When a wafer carrier is set on its port, a fixed pin must lift a lock slide through this lever. Datum: the pivot axis, a 3 mm dowel; x points toward the port pin, z up, lever level when on the port.

- Port pin: round-ended, 12 mm across, at x = 81. It seats in a 90° groove along x, apex at z = 2.5.
- Guide block: slot 12.62 mm wide from x = 36 to 86, its roof at z = 3, which is the upper stop.
- Slide: its foot, 9.4 mm wide, has its inner edge at (143, 33) and its underside at z = 3 on the port. Off the port it must drop at least 4.6 mm, or frames slip under the lock.
- Below the foot is a rail, top at z = -6.8, the lower stop. Its edge lies square to a line turned 34.8° from x toward the foot; a wall stands 4 mm behind that edge.
- Foot load: 3 N, at most 17 N.
- Washed, no grease. 1,500 a year.

The foot lies 33 mm off the line through pivot and pin, so the lever is cranked: a 12.5 mm shank in the guide slot, then an arm that turns off 34.8° and meets the rail squarely. I mill it from 6061-T6, 6 mm thick, then hard anodise it and add PTFE, since grease is barred.

The pin's seat is an oblong groove with 45° flanks, 11 mm wide at the underside, over a 6 mm relief. At 17 N the section at the pin sees 17 x 62 = 1,054 N mm on about 28 mm³, or 38 MPa.

The tip narrows to 6 mm and ends 1 mm short of the wall. Its underside is stepped up 1.5 mm where it lands on the rail. With the step the foot drops 5.1 mm; at full thickness it would drop only about 3.7 mm, and frames would slip under the lock.

The pivot bore is 3.1 mm, free on the dowel.

The model, in build123d:

```python
"""Lock lever."""

from math import atan2, cos, degrees, radians, sin
from build123d import *

WIDTH = 389
HALF = WIDTH / 2
SIDE_T = 10
RIB_TIP = HALF - SIDE_T
PORT_Z = -2  # the port pin's foot; heights here count from the carrier's underside, with the pivot at 10
PIN_X, PIN_Y = 115, -80
APEX_Z, RELIEF_Z, RELIEF_W = PORT_Z + 14.5, PORT_Z + 13.5, 6
RAY = degrees(atan2(PIN_Y, PIN_X))
LEVER_W, LEVER_T, LEVER_TOP, LEVER_TAIL = 12.5, 6, APEX_Z + 0.5, 4
PIVOT_R = 59
SEAT_FROM, SEAT_TO = 35, 92
ARM_Y, ARM_W, NECK_X, NECK_R, TIP_W, TIP_X = -89.5, 15, 168, 8, 6, 187.5
NOSE_X, NOSE_RISE = RIB_TIP - 1, 1.5  # the tip is stepped where it lies on the rail
PIN_RUN = 3.1
COMB_Y = -88
RAY_COS, RAY_SIN = cos(radians(RAY)), sin(radians(RAY))


def outline(*corners):
    """A face through corners (x, y) or (x, y, radius), anticlockwise."""
    with BuildSketch() as face:
        Polygon(*(c[:2] for c in corners), align=None)
        for x, y, radius in (c for c in corners if len(c) == 3):
            fillet(face.vertices().sort_by_distance((x, y))[0], radius)
    return face.sketch


def arm(x, y):
    """A place in the carrier's plan (x square to the rail, the pivot PIVOT_R from the origin), in the lever's own axes."""
    return x * RAY_COS + y * RAY_SIN - PIVOT_R, y * RAY_COS - x * RAY_SIN


def lever_outline():
    """The shank runs along x from the pivot; the arm turns off square to the rail."""
    def edge(s):
        wide, narrow = ARM_Y + s * ARM_W / 2, COMB_Y + s * TIP_W / 2
        knee = (wide - s * LEVER_W / 2 * RAY_COS) / RAY_SIN - PIVOT_R
        return [(-LEVER_TAIL, s * LEVER_W / 2), (knee, s * LEVER_W / 2, NECK_R / 2),
                arm(NECK_X - abs(wide - narrow), wide), (*arm(NECK_X, narrow), NECK_R), arm(TIP_X, narrow)]

    return outline(*edge(-1), *edge(1)[::-1])


mouth = 2 * (APEX_Z - LEVER_TOP + LEVER_T)
seat = Plane.XY.offset(-LEVER_T / 2) * Pos((SEAT_FROM + SEAT_TO) / 2, 0)
with BuildPart() as lever:
    extrude(lever_outline(), LEVER_T / 2, both=True)
    with BuildSketch(seat):
        SlotCenterToCenter(SEAT_TO - SEAT_FROM, RELIEF_W)
    extrude(amount=RELIEF_Z - LEVER_TOP + LEVER_T, mode=Mode.SUBTRACT)
    chamfer(lever.faces().sort_by(Axis.Z)[0].inner_wires()[0].edges(), (mouth - RELIEF_W) / 2)
    with Locations(Location((*arm(NOSE_X, COMB_Y), -LEVER_T / 2), (0, 0, -RAY))):
        Box(TIP_W, ARM_W, NOSE_RISE, align=(Align.MIN, Align.CENTER, Align.MIN), mode=Mode.SUBTRACT)
    with Locations(Plane.XZ):
        Hole(PIN_RUN / 2, LEVER_W)

result = lever.part
```
